- Holds the front ends of the two rails on which an arcade crane's bridge rolls, under the cabinet roof.
- Datum: the plane of the rails' front ends, at the middle; x right, y back toward the bridge, z up from the roof's underside, mm.
- Rails: 12 mm, tapped M6 in their ends, at x ±340, z -16. The two carry 135 N between them, most of it on one end when the carriage stands in a front corner.
- The roof's top skin has its inner face at z 109, flat to x ±360. The roof is open below between x ±393.
- The complete bridge and rails must come down with the end screws loosened, not removed.
- Four M4 nuts at x ±110 and ±330, z 64, sit 83 mm in front and are tightened from behind.
- A switch roller on the bridge, 4 wide at x -374, hangs free down to z -49. It must be lifted to z -47 before its centre comes within 16.5 of the datum plane, and stay lifted to 10.5.
- 300 a year.

Removal without taking out screws decides the shape. Each rail's M6 screw hangs in a hooked slot, 6.6 mm wide: in from below, up to z -11, 12 mm to the left, then down 5 mm into its seat. Both hooks face the same way, so the gantry unhooks in one sideways move. Below each seat about 26 mm of steel remains, ample even for the whole 135 N.

- The plate is 2 mm DC01, laser-cut and folded, welded into the roof and coated with it.
- Two ears reach down to z -45 at the rails. Between them the plate stops at z 25.
- A 22 mm flange, 700 mm long, lies against the roof's flat top for welding.
- Four 18 mm holes let a nut driver through to the M4 nuts.
- A 10 mm wide tab carries the roller at z -47. It is flat for 16.5 mm, then dips at 20° for 10 mm, so the roller climbs gently and never meets an edge.

The model, in CadQuery:

```python
"""Rail carrier."""

import math
import cadquery as cq

CLEAR = {3: 3.4, 4: 4.5, 5: 5.5, 6: 6.6}  # clearance holes
HEIGHT = 1900
T = 1
PLATE = 2
ROOF_Z = 1790
ROOF_H = HEIGHT - ROOF_Z
MARQUEE_STUDS = [(x, 64) for x in (-330, -110, 110, 330)]
ROD_Z = 1722
RAIL_X, RAIL_Z = 340, 52
WHEEL_OUT = 27
END_X = RAIL_X + WHEEL_OUT
CARRIER_LOW, HOOK_REACH, HOOK_RISE = 29, 12, 5  # below the rails; each rail's screws hang in hooked slots
RUN_ON, FLARE, FLARE_ANGLE = 6, 10, 20  # each roller runs up a flared ramp, and on along its flat while the axis stops

END_ROLLER = 10.5
END_RAMP_Z = RAIL_Z - CARRIER_LOW - PLATE


def rail_carrier():
    """The gantry lies toward +y. The carrier is lifted in with its rail screws loose, moved to the left and let down into the hooks; the ears spring as the screws are tightened."""
    top, rail, track = ROOF_H - T, ROD_Z + RAIL_Z - ROOF_Z, ROD_Z + END_RAMP_Z - ROOF_Z
    low = rail - CARRIER_LOW
    inside, outside = PLATE, 2 * PLATE  # bend radii

    half = [(308, 25), (308, low), (386, low), (386, 75), (352, top - 4)]
    carrier = (
        cq.Workplane("XZ")
        .polyline(half + [(-x, z) for x, z in reversed(half)])
        .close()
        .extrude(PLATE)
        .edges("|Y")
        .filter(lambda e: e.Center().z < 80)
        .fillet(4)
    )

    r = CLEAR[6] / 2
    rise = rail + HOOK_RISE
    for x in (-RAIL_X, RAIL_X):
        reach = x + HOOK_REACH
        hook = (
            cq.Workplane("XZ")
            .moveTo(x - r, rail)
            .lineTo(x - r, rise)
            .tangentArcPoint((x, rise + r), relative=False)
            .lineTo(reach, rise + r)
            .tangentArcPoint((reach + r, rise), relative=False)
            .lineTo(reach + r, low - r)
            .lineTo(reach - r, low - r)
            .lineTo(reach - r, rise - r)
            .lineTo(x + r, rise - r)
            .lineTo(x + r, rail)
            .threePointArc((x, rail - r), (x - r, rail))
            .close()
            .extrude(PLATE)
        )
        carrier = carrier.cut(hook)

    flange = (
        cq.Workplane("YZ", origin=(-350, 0, 0))
        .moveTo(-22, top)
        .lineTo(-outside, top)
        .tangentArcPoint((0, top - outside), relative=False)
        .lineTo(0, top - 10)
        .lineTo(-PLATE, top - 10)
        .lineTo(-PLATE, top - outside)
        .tangentArcPoint((-outside, top - PLATE), relative=False)
        .lineTo(-22, top - PLATE)
        .close()
        .extrude(700)
    )

    # for the bridge's switch
    flare = math.radians(FLARE_ANGLE)
    s, c = math.sin(flare), math.cos(flare)
    knee = END_ROLLER + RUN_ON
    tip_y, tip_z = knee + FLARE * c, track - FLARE * s
    bend_y, bend_z = knee - outside * math.tan(flare / 2), track - outside  # centre of the flare's bend
    ramp = (
        cq.Workplane("YZ", origin=(-END_X - 14, 0, 0))
        .moveTo(0, low + 5)
        .lineTo(0, track + inside)
        .tangentArcPoint((inside, track), relative=False)
        .lineTo(bend_y, track)
        .tangentArcPoint((bend_y + outside * s, bend_z + outside * c), relative=False)
        .lineTo(tip_y, tip_z)
        .lineTo(tip_y - PLATE * s, tip_z - PLATE * c)
        .lineTo(bend_y + inside * s, bend_z + inside * c)
        .tangentArcPoint((bend_y, track - PLATE), relative=False)
        .lineTo(inside, track - PLATE)
        .tangentArcPoint((-PLATE, track + inside), relative=False)
        .lineTo(-PLATE, low + 5)
        .close()
        .extrude(10)
    )
    return carrier.union(flange).union(ramp)


studs = cq.Workplane("XZ").pushPoints(MARQUEE_STUDS).circle(18 / 2).extrude(4, both=True)  # for a nut driver

result = rail_carrier().cut(studs)
```
